Three bulbs and three push buttons share one car lamp. This piece throws the middle bulb's light into the cabin and hides the switches around the buttons.

Datum: lamp centre, on the lamp body's seat; z toward the cabin.
- The seat is a rim, open inside 134 × 66 mm; the lens skirt leaves 138 × 70 mm, with corners rounded 26.6 mm at the −y edge and 20.6 mm at the +y edge.
- Two 2 mm studs stand at (±21.25, 23.7). Two lens ribs press on the edge at (±21, −34.5).
- Middle bulb: 10 mm across, at (0, −9), filament at z −9.5. Its well is 68 mm wide, from y −33 to 14, and free to z −18.
- Reading bulbs at (±46.1, −9) must shine past.
- Buttons at x 0 and ±42.5, y 23.7: up to 27.5 × 10.4 mm, and 30.5 × 4 mm across their lugs. They move 4 mm through this plane.
- The 5 W bulbs burn continuously.

Quantity: 60,000 a year.

The piece sits 3 mm from a hot bulb and must stay bright, so it is aluminium 1050-H14 sheet, 0.46 mm thick, with a thin anodised layer.

A bowl 63 × 38 mm and 12 mm deep surrounds the filament. Its walls lean 24°, its floor edge has a 6 mm radius and its mouth 3.5 mm, so the soft sheet can be drawn in three stages without tearing. The holes are pierced after drawing, which keeps them true. The bulb hole is 16 mm, 3 mm clear all round.

The flat plate around the bowl masks the switches. It has a window over each reading bulb, and button openings 0.8 mm clear of caps and lugs. Two 2.2 mm holes fit the studs, and the opposite edge lies flat under the lens ribs.

The part in FreeCAD (millimetres):

```python
"""Reflector. Bright aluminium sheet: a bowl for the courtesy lamp, in a plate that masks the switches."""

from math import radians, tan
import FreeCAD as App
import Part
from FreeCAD import Vector

LENS_W = 141
LENS_H = 73
LENS_R = (28, 22)
ZONE_W = 129
ZONE_Y = (-28.5, 13.5)
DIVIDER_X = 35
BUTTON_Y = 23.7
BUTTON_PITCH = 42.5
BUTTON_L = 27.5
BUTTON_R = 3
MIDDLE_CAP, OUTER_CAP = (8.6, 10.4, 8.6), (9.4, 10, 6.2)  # widths at one end, the middle and the other end
LUG_OUT = 1.5
LUG_W = 4
STUD_HOLE = 2.2
REFLECTOR_T, BOWL, BOWL_DEPTH, BOWL_SLOPE, BULB_HOLE = 0.46, (63, 38), 12, 24, 16
BOWL_R = 14
REFLECTOR_STUDS = [(s * BUTTON_PITCH / 2, BUTTON_Y) for s in (-1, 1)]
BULB_Y = -9
SWITCHES = [(k * BUTTON_PITCH, BUTTON_Y) for k in (-1, 0, 1)]
THROUGH = 2 * (BOWL_DEPTH + REFLECTOR_T)  # height of the cutting tools, centred on XY


def block(length, width, x=0, y=0):
    """Cutting tool with a rectangular outline centred on (x, y)."""
    return Part.makeBox(length, width, THROUGH, Vector(x - length / 2, y - width / 2, -THROUGH / 2))


def upright_edges(shape):
    return [e for e in shape.Edges if abs(e.tangentAt(e.FirstParameter).z) > 0.999]


def level_edges(shape, z):
    """Edges whose ends all lie at height z."""
    return [e for e in shape.Edges if all(abs(v.Z - z) < 1e-4 for v in e.Vertexes)]


def lens_outline(grow=0):
    outline = block(LENS_W + 2 * grow, LENS_H + 2 * grow)
    for side, radius in zip((-1, 1), LENS_R):
        corners = [
            e for e in upright_edges(outline)
            if side * e.CenterOfMass.y > LENS_H / 2 + grow - 0.01
        ]
        outline = outline.makeFillet(radius + grow, corners)
    return outline


def barrel(widths, grow=0):
    """Outline of a button: two bowed sides and rounded corners."""
    x, (a, b, c) = BUTTON_L / 2 + grow, (w / 2 + grow for w in widths)
    z = -THROUGH / 2
    wire = Part.Wire([
        Part.Arc(Vector(-x, -a, z), Vector(0, -b, z), Vector(x, -c, z)).toShape(),
        Part.LineSegment(Vector(x, -c, z), Vector(x, c, z)).toShape(),
        Part.Arc(Vector(x, c, z), Vector(0, b, z), Vector(-x, a, z)).toShape(),
        Part.LineSegment(Vector(-x, a, z), Vector(-x, -a, z)).toShape(),
    ])
    solid = Part.Face(wire).extrude(Vector(0, 0, THROUGH))
    return solid.makeFillet(BUTTON_R + grow, upright_edges(solid))


def caps(grow):
    """The three buttons' outlines in their places."""
    return [
        barrel(OUTER_CAP if x else MIDDLE_CAP, grow)
        .rotated(Vector(0, 0, 0), Vector(0, 0, 1), 180 * (x < 0))
        .translated(Vector(x, y, 0))
        for x, y in SWITCHES
    ]


def reflector_form(depth):
    """All that lies in front of a surface that is so deep in the reflector's wall."""
    spread = 2 * depth * tan(radians(45 - BOWL_SLOPE / 2))
    z = REFLECTOR_T - depth
    floor = z - BOWL_DEPTH

    # corner radii at the mouth and at the floor, about the same centres
    r_mouth = BOWL_R + spread / 2
    r_floor = r_mouth - BOWL_DEPTH * tan(radians(BOWL_SLOPE))
    cx, cy = BOWL[0] / 2 - BOWL_R, BOWL[1] / 2 - BOWL_R

    # two tapered bars that cross, and a quarter of a cone in each corner
    mouth, bottom = cx + r_mouth, cx + r_floor
    section = Part.makePolygon([
        Vector(-mouth, BULB_Y - cy, z),
        Vector(mouth, BULB_Y - cy, z),
        Vector(bottom, BULB_Y - cy, floor),
        Vector(-bottom, BULB_Y - cy, floor),
        Vector(-mouth, BULB_Y - cy, z),
    ])
    bowl = [Part.Face(section).extrude(Vector(0, 2 * cy, 0))]
    mouth, bottom = cy + r_mouth, cy + r_floor
    section = Part.makePolygon([
        Vector(-cx, BULB_Y - mouth, z),
        Vector(-cx, BULB_Y - bottom, floor),
        Vector(-cx, BULB_Y + bottom, floor),
        Vector(-cx, BULB_Y + mouth, z),
        Vector(-cx, BULB_Y - mouth, z),
    ])
    bowl.append(Part.Face(section).extrude(Vector(2 * cx, 0, 0)))
    for i, (sx, sy) in enumerate([(1, 1), (-1, 1), (-1, -1), (1, -1)]):
        centre = Vector(sx * cx, BULB_Y + sy * cy, floor)
        corner = Part.makeCone(r_floor, r_mouth, BOWL_DEPTH, centre, Vector(0, 0, 1), 90)
        bowl.append(corner.rotated(centre, Vector(0, 0, 1), 90 * i))

    length, width = LENS_W + 40, LENS_H + 40
    slab = Part.makeBox(length, width, 20, Vector(-length / 2, -width / 2, z))
    form = slab.multiFuse(bowl).removeSplitter()
    form = form.makeFillet(6 + depth, level_edges(form, floor))
    rim = [
        e for e in level_edges(form, z)
        if abs(e.CenterOfMass.x) < 50 and abs(e.CenterOfMass.y) < 40
    ]
    return form.makeFillet(3.5 - depth, rim)


def reflector_windows():
    """Openings for the two reading lamps and for the buttons."""
    zone = block(ZONE_W, ZONE_Y[1] - ZONE_Y[0], 0, sum(ZONE_Y) / 2)
    divider = block(2 * DIVIDER_X + 3, LENS_H)
    windows = lens_outline(-7).common(zone).cut(divider)
    lugs = [block(BUTTON_L + 2 * LUG_OUT + 1.6, LUG_W + 1.6, x, y) for x, y in SWITCHES]
    return windows.multiFuse(caps(0.8) + lugs)


holes = [Part.makeCylinder(BULB_HOLE / 2, THROUGH, Vector(0, BULB_Y, -THROUGH / 2))]
for x, y in REFLECTOR_STUDS:
    holes.append(Part.makeCylinder(STUD_HOLE / 2, THROUGH, Vector(x, y, -THROUGH / 2)))

reflector = (
    reflector_form(REFLECTOR_T)
    .cut(reflector_form(0))
    .common(lens_outline(-1.8))
    .cut(reflector_windows())
    .cut(Part.makeCompound(holes))
    .removeSplitter()
)

result = reflector
Part.show(result)
```
